This housing joins a palletizing robot's tilt joint to its gripper drive. Origin on the tilt axis; y along it, x forward, z up; mm.

- Tilt reducer: 168 spigot from −y, face y = 11, twelve M10 threads on a 144 circle, peak 3.4 kN m.
- Tilt motor: flange y = 64, shaft toward −y.
- Gripper reducer: axis x = 280, entering from below; case 204, flange face z = −178, sixteen M8 screws on a 224 circle.
- Gripper motor: x = 376, flange z = −75, shaft down; its pinion drives a 148 wheel at x = 280, in oil.
- Both motors: 95 pilot, four M8 on a 145 circle.
- Locating pins, 8 mm, pressed into the housing: tilt reducer (−69.5, 11, −18.6), gripper reducer (168, 0, −178).
- Shaft seal 65 × 85 × 10 at x = 280, z = −90 to −80.
- M8 threads: cable bracket (230, −130, −101 and −139), clip (204, −50, −77), gauge holder (280, 127, −137 and −165).
- Zeroing gauge: M18 × 1.5 at (−156, 47, 0).

Load: 180 kg at (280, 0, −250), plus 1 g sideways. Washdown. 1,200 yearly.

Everything here hangs at the end of a long arm, so the housing is aluminium A356, sand cast and treated to T6. One casting combines an upright cheek for the tilt joint with a drum for the gripper reducer.

The sideways load bends and twists the cheek where it runs into the drum. The cheek is about 41 mm thick, and a 20 mm backing on its far side runs from hub to drum. The tilt motor sits on that backing.

Twelve M10 screws of grade 12.9 pass through the hub into the reducer. At 38 kN and a friction of 0.12 they hold 12 × 38 × 0.12 × 0.072 = 3.9 kN m, against 3.4. Their heads lie in spot faces wide enough for hard washers, which spare the soft alloy.

The drum bulges forward round the pinion and closes the oil room. It has filling, level and suction ports. The casting is poured with the gripper face up and machined from four sides, with 3 mm of stock on the faces.

CAD program (CadQuery, mm):

```python
"""Wrist housing."""

import math
import cadquery as cq


def top(z, x=0, y=0):
    return cq.Plane((x, y, z), (1, 0, 0), (0, 0, 1))


def under(z, x=0, y=0):
    return cq.Plane((x, y, z), (1, 0, 0), (0, 0, -1))


def near(y, x=0, z=0):
    return cq.Plane((x, y, z), (1, 0, 0), (0, -1, 0))


def far(y, x=0, z=0):
    return cq.Plane((x, y, z), (1, 0, 0), (0, 1, 0))


def polar(radius, angle):
    return radius * math.cos(math.radians(angle)), radius * math.sin(math.radians(angle))


def on(plane, x=0, y=0, z=0, turn=0):
    """A plane shifted within another and turned about its normal."""
    c, s = polar(1, turn)
    return cq.Plane(plane.toWorldCoords((x, y, z)), plane.xDir * c + plane.yDir * s, plane.zDir)


def side_of(plane):
    """The plane through another's x and its normal."""
    return cq.Plane(plane.origin, plane.xDir, plane.yDir * -1)


def ring(radius, count, start=0):
    return tuple(polar(radius, start + 360 * k / count) for k in range(count))


def grid(length, width):
    return tuple((x * length / 2, y * width / 2) for x, y in ((1, 1), (-1, 1), (-1, -1), (1, -1)))


STOCK = 3  # on every cast face that is machined
LEAD = 0.8  # lead-in of seats and spigots
MOUTH = 0.3  # countersink of tapped and reamed holes
SHAFT_SEAL = 10  # section and width, DIN 3760
POINT = 0.3  # height of a drill's point, in diameters
CORNER = 8  # inside corners of milled pads
PITCH = {3: 0.5, 4: 0.7, 5: 0.8, 6: 1, 8: 1.25, 10: 1.5, 12: 1.75, 16: 2}
CLEAR = {3: 3.4, 4: 4.5, 5: 5.5, 6: 6.6, 8: 9, 10: 11, 12: 13.5, 16: 17.5}
CENTRE = ((0, 0),)


class Holes:
    """Like holes in one face. With a pitch they are tapped; spot = (d, height) clears the metal above the face."""

    def __init__(self, plane, points, d, depth, pitch=0, spot=(), reamed=False):
        self.plane = plane
        self.points = points
        self.d = d
        self.depth = depth
        self.pitch = pitch
        self.spot = spot
        self.reamed = reamed

    @property
    def core(self):
        return round(self.d - self.pitch + 0.01, 1) if self.pitch else self.d - (0.2 if self.d < 13 else 0.5) * self.reamed

    @property
    def drilled(self):
        return self.depth + 3 * self.pitch + (2 if self.d < 13 else 0.1) * self.reamed

    def places(self):
        return [on(self.plane, x, y) for x, y in self.points]


def tapped(plane, points, size, depth, spot=()):
    return Holes(plane, points, size, depth, PITCH[size], spot)


def port(plane, points=CENTRE, depth=15, sunk=0):
    """M18 x 1.5 port, DIN 3852. With sunk, a spot face is cut at its plane; the level port seals on its milled pad instead."""
    return Holes(plane, points, 18, depth, 1.5, (30, sunk) if sunk else ())


def gauge_holes(axis, seat, wall):
    """The port of a zeroing cartridge, and the way of its pin through the wall."""
    return {f"{axis} gauge": port(seat, depth=13), f"{axis} gauge pin": Holes(seat, CENTRE, 10, wall + 1)}


class Seat:
    """A round face or bore, machined down to its plane."""

    def __init__(self, plane, outer, inner=0, depth=STOCK + 1, lead=0):
        self.plane = plane
        self.outer = outer
        self.inner = inner
        self.depth = depth
        self.lead = lead


class Pad:
    """An oblong face, machined down to its plane."""

    def __init__(self, plane, length, width, depth=STOCK + 1):
        self.plane = plane
        self.length = length
        self.width = width
        self.depth = depth


WRIST_X = 280


class Motor:
    def __init__(self, pilot, circle, screw):
        self.pilot = pilot  # radius
        self.circle = circle  # radius of the four screws
        self.screw = screw


SMALL = Motor(47.5, 72.5, 8)


class Reducer:
    """Two-stage cycloidal unit. z = 0 is the case's sealed end; the carrier stands out above it."""

    def __init__(self, hub, head, case, carrier_screws, case_screws, seat):
        self.hub = hub  # radius of the carrier
        self.head = head  # height of the carrier's face
        self.case = case  # radius
        self.carrier_screws = carrier_screws  # radius, count, size
        self.case_screws = case_screws
        self.seat = seat


PILOT = 6
A5 = Reducer(84, 9, 104, (72, 12, 10), (119, 16, 10), -52)
A6 = Reducer(84, 8, 102, (72, 12, 8), (112, 16, 8), -48)


class Spur:
    def __init__(self, module, pinion, wheel):
        self.module = module
        self.pinion = pinion
        self.wheel = wheel

    @property
    def centres(self):
        return self.module * (self.pinion + self.wheel) / 2


A6_SPUR = Spur(2, 24, 72)
DOWEL, DOWEL_DEPTH = 8, 10


def circle_of(screws):
    return ring(screws[0], screws[1], 180 / screws[1] if screws[1] == 16 else 0)


def dowel_of(screws):
    """Between two screws."""
    return (polar(screws[0], 180 if screws[1] == 16 else 180 + 180 / screws[1]),)


def dowel_hole(plane, screws):
    return Holes(plane, dowel_of(screws), DOWEL, DOWEL_DEPTH + 1, reamed=True)


def motor_holes(plane, m):
    return tapped(plane, ring(m.circle, 4, 45), m.screw, 18)


FOREARM_SEAT = -50
A5_GAUGE_R, WRIST_BACK = 156, 44
WRIST_SEAT = FOREARM_SEAT - A5.seat + A5.head
WRIST_HUB, WRIST_DRUM, WRIST_TOP, WRIST_UNDER, WRIST_SIDE = 110, 129, -80, -178, -130
WRIST_CHEEK = ((-78, WRIST_HUB, 90), (46, WRIST_HUB, 100), (100, 56, 30), (178, 56, 26), (178, WRIST_TOP - 3, 20), (225, WRIST_TOP - 3, 8),
               (225, WRIST_UNDER + 3, 8), (130, WRIST_UNDER + 3, 150), (10, -138, 20), (-25, -165, 20), (-75, -165, 14), (-75, -100, 30), (-WRIST_HUB, -40, 30),
               (-A5_GAUGE_R - 21, -19, 18), (-A5_GAUGE_R - 21, 19, 18), (-WRIST_HUB, 40, 20))
WRIST_BACKING, BACKING_ENDS = 20, ((0, 0, 102), (142, -118, 50))  # thickens the cheek's far side from the hub to the drum; x, z and radius
A5_MOTOR, A6_MOTOR = on(far(WRIST_BACK + WRIST_BACKING), turn=180), top(-75, WRIST_X + A6_SPUR.centres)
LINER_R = 32.5
WRIST_BRACKET = near(WRIST_SIDE, 208, -120)
WRIST_BRACKET_SCREWS = ((22, -19), (22, 19))
WRIST_CLIP = on(top(WRIST_TOP + 3, 204, -50), turn=100)
FAR_PAD, OIL_LEVEL = far(127, WRIST_X), -103  # oil runs out at -111, so that 10 of the gear wheel's 16 stand in it
HOLDER_SCREWS = ((0, 137), (0, 165))
WRIST_FACES = {
    "A6 face": Seat(under(WRIST_UNDER, WRIST_X), 146, 94),
    "A6 pilot": Seat(under(WRIST_UNDER + 24, WRIST_X), A6.case, 82, 24, LEAD),
    "A6 motor face": Pad(A6_MOTOR, 146, 146),
    "A6 motor pilot": Seat(on(A6_MOTOR, z=-PILOT), SMALL.pilot, 0, PILOT, LEAD),
    "seal seat": Seat(top(WRIST_TOP - SHAFT_SEAL, WRIST_X), LINER_R + SHAFT_SEAL, 0, 16),
    "A5 face": Seat(near(WRIST_SEAT - PILOT), 108, 76),
    "A5 seat": Seat(near(WRIST_SEAT), A5.hub, 58, PILOT, LEAD),
    "side pad": Pad(near(WRIST_SIDE, 260, -126), 132, 92),
    "A5 motor face": Seat(A5_MOTOR, 92),
    "A5 motor pilot": Seat(on(A5_MOTOR, z=-PILOT), SMALL.pilot, 0, PILOT, LEAD),
    "far pad": Pad(on(FAR_PAD, 0, 135), 56, 106),
}
WRIST_HOLES = {
    "cheek tooling": Holes(near(0), ((-48, -140), (156, -10), (112, -80), (122, -142)), 9, 50 + WRIST_BACKING),
    "gusset tooling": Holes(top(-112), ((146, 78),), 9, 18),
    "drum tooling": Holes(top(WRIST_TOP, WRIST_X), circle_of(A6.case_screws)[3::8], 6.8, 80),  # two of the reducer's threads go through
    "A6 reducer": tapped(under(WRIST_UNDER, WRIST_X), circle_of(A6.case_screws), 8, 19),
    "A6 dowel": dowel_hole(under(WRIST_UNDER, WRIST_X), A6.case_screws),
    "A6 motor": motor_holes(A6_MOTOR, SMALL),
    "A5 reducer": Holes(far(WRIST_SEAT + 20 + WRIST_BACKING), circle_of(A5.carrier_screws), CLEAR[10], 21 + WRIST_BACKING, spot=(20.5, 13)),
    "A5 dowel": dowel_hole(near(WRIST_SEAT), A5.carrier_screws),
    "A5 motor": motor_holes(A5_MOTOR, SMALL),
    "bracket": tapped(WRIST_BRACKET, WRIST_BRACKET_SCREWS, 8, 16),
    "tool services": tapped(near(WRIST_SIDE), ((284, -102), (306, -102), (284, -152)), 6, 12),
    "suction": port(near(WRIST_SIDE + 1, 303, -132), depth=30, sunk=2),  # old oil is drawn off here
    "level": port(on(FAR_PAD, 0, -OIL_LEVEL), depth=34),
    "fill": port(top(WRIST_TOP - 2, WRIST_X - 8, 80), depth=19, sunk=3),  # also drains, with the wrist turned over
    "clip": tapped(WRIST_CLIP, CENTRE, 8, 15, (24, 2)),
    "spare": port(near(8, 150, 28), sunk=4),  # plugged; for a holder of tool services
    **gauge_holes("A5", far(WRIST_BACK + STOCK, -A5_GAUGE_R), 41),
    "gauge holder": tapped(FAR_PAD, HOLDER_SCREWS, 8, 15),
}


def outline(corners):
    """A polygon; a third number rounds that corner."""
    points = [c[:2] for c in corners]
    if sum(a[0] * b[1] - b[0] * a[1] for a, b in zip(points, points[1:] + points[:1])) < 0:
        points.reverse()
    sketch = cq.Sketch().face(cq.Wire.makePolygon([cq.Vector(*p) for p in points], close=True))
    for x, y, radius in (c for c in corners if len(c) == 3):
        sketch = sketch.vertices(cq.selectors.NearestToPointSelector((x, y, 0))).fillet(radius).reset()
    return sketch


def oblong(length, width, corner):
    return outline([(*p, corner) for p in grid(length, width)])


def belt(a, b):
    """Two circles (x, y, radius) and what lies between their tangents."""
    way = math.degrees(math.atan2(b[1] - a[1], b[0] - a[0]))
    spread = math.degrees(math.acos((a[2] - b[2]) / math.dist(a[:2], b[:2])))
    first = [cq.Vector(*a[:2]) + cq.Vector(*polar(a[2], way + t)) for t in (spread, 180, -spread)]
    second = [cq.Vector(*b[:2]) + cq.Vector(*polar(b[2], way + t)) for t in (-spread, 0, spread)]
    return (
        cq.Sketch()
        .arc(*first)
        .segment(first[2], second[0])
        .arc(*second)
        .segment(second[2], first[0])
        .assemble()
    )


def raised(sketch, plane, low, high):
    """Extrudes a sketch from low to high above a plane."""
    return cq.Workplane(on(plane, z=low)).placeSketch(sketch).extrude(high - low)


def turned(profile, plane):
    """Revolves (radius, height) corners about a plane's normal."""
    return cq.Workplane(side_of(plane)).placeSketch(outline(profile)).revolve(360, (0, 0, 0), (0, 1, 0))


def boss(radius, plane, low, high):
    return turned([(0, low), (radius, low), (radius, high), (0, high)], plane)


def drill(body, *patterns):
    tools = []
    for h in patterns:
        r, core = h.d / 2, h.core / 2
        lead = MOUTH if h.pitch or h.reamed else 0
        wall = [(r + lead, 0), (r, -lead), (r, -h.depth), (core, -h.depth)] if lead else [(r, 0)]
        mouth = [(0, h.spot[1]), (h.spot[0] / 2, h.spot[1]), (h.spot[0] / 2, 0)] if h.spot else [(0, 0)]
        tool = turned([*mouth, *wall, (core, -h.drilled), (0, -h.drilled - POINT * h.core)], top(0)).val()
        tools += [tool.moved(p.location) for p in h.places()]
    return body.cut(cq.Workplane().newObject(tools), clean=False)


def machine(body, faces):
    cuts = []
    for f in faces.values():
        if isinstance(f, Pad):
            cut = raised(oblong(f.length, f.width, CORNER), f.plane, 0, f.depth)
        else:
            mouth = [(f.outer, f.depth - f.lead), (f.outer + f.lead, f.depth)] if f.lead else [(f.outer, f.depth)]
            cut = turned([(f.inner, 0), (f.outer, 0), *mouth, (f.inner, f.depth)], f.plane)
        cuts.append(cut.val())
    return body.cut(cq.Workplane().newObject(cuts))


def wrist_skin():
    axis, face, back = top(0, WRIST_X), WRIST_SEAT - PILOT, WRIST_BACK
    motor_block = (
        cq.Workplane(A6_MOTOR)
        .placeSketch(
            oblong(130, 100, 40).moved(cq.Location((-24, 0, -56))),
            oblong(132, 132, 18).moved(cq.Location((0, 0, -18))),
            oblong(132, 132, 18).moved(cq.Location((0, 0, STOCK))),
        )
        .loft(ruled=True)
    )
    return (
        raised(outline(WRIST_CHEEK), near(back + STOCK), 0, back + STOCK - face - 1)
        .faces("|Y").edges().fillet(5)
        .union(raised(belt(*BACKING_ENDS), near(back + STOCK), -WRIST_BACKING, 10))
        .faces(">Y").edges().fillet(5)
        .union(boss(104, near(face), -10, STOCK))
        .union(turned([(0, WRIST_UNDER - STOCK), (WRIST_DRUM, WRIST_UNDER - STOCK), (WRIST_DRUM - 1, WRIST_TOP, 6), (0, WRIST_TOP)], axis))
        .union(raised(belt((0, 0, 120), (62, 0, 79)), axis, WRIST_UNDER - STOCK, WRIST_TOP - 8))  # bulge round the pinion
        .union(motor_block)
        .union(raised(oblong(116, 78, 8), near(WRIST_SIDE, 260, -126), -34, STOCK))
        .union(raised(outline([(46, 60), (250, 122), (250, 60)]), top(-128), 0, 14))  # gusset
        .union(boss(11, WRIST_CLIP, -10, 1.8))
        .union(raised(oblong(38, 92, 6), on(FAR_PAD, 0, 134), -14, STOCK))
    )


def wrist_core():
    core = turned([(0, WRIST_UNDER - 25), (A6.case - STOCK, WRIST_UNDER - 25), (A6.case - STOCK, WRIST_TOP - 17, 6), (LINER_R + 4, WRIST_TOP - 17),
                   (LINER_R + 4, WRIST_TOP + 25), (0, WRIST_TOP + 25)], top(0, WRIST_X))
    core = core.union(turned([(0, -66), (31, -66, 6), (31, 20), (0, 20)], A6_MOTOR))
    for place in (*motor_holes(A6_MOTOR, SMALL).places(), on(WRIST_CLIP, z=2)):
        core = core.cut(boss(10, place, -27.5, -10))
    return core.union(
        turned([(0, 25), (A5.hub - STOCK, 25), (A5.hub - STOCK, STOCK), (62, STOCK), (58, -8, 4), (28, -8), (28, -80), (0, -80)], near(WRIST_SEAT))
    )


wrist = wrist_skin().cut(wrist_core())
wrist = machine(wrist, WRIST_FACES)
result = drill(wrist, *WRIST_HOLES.values())
```
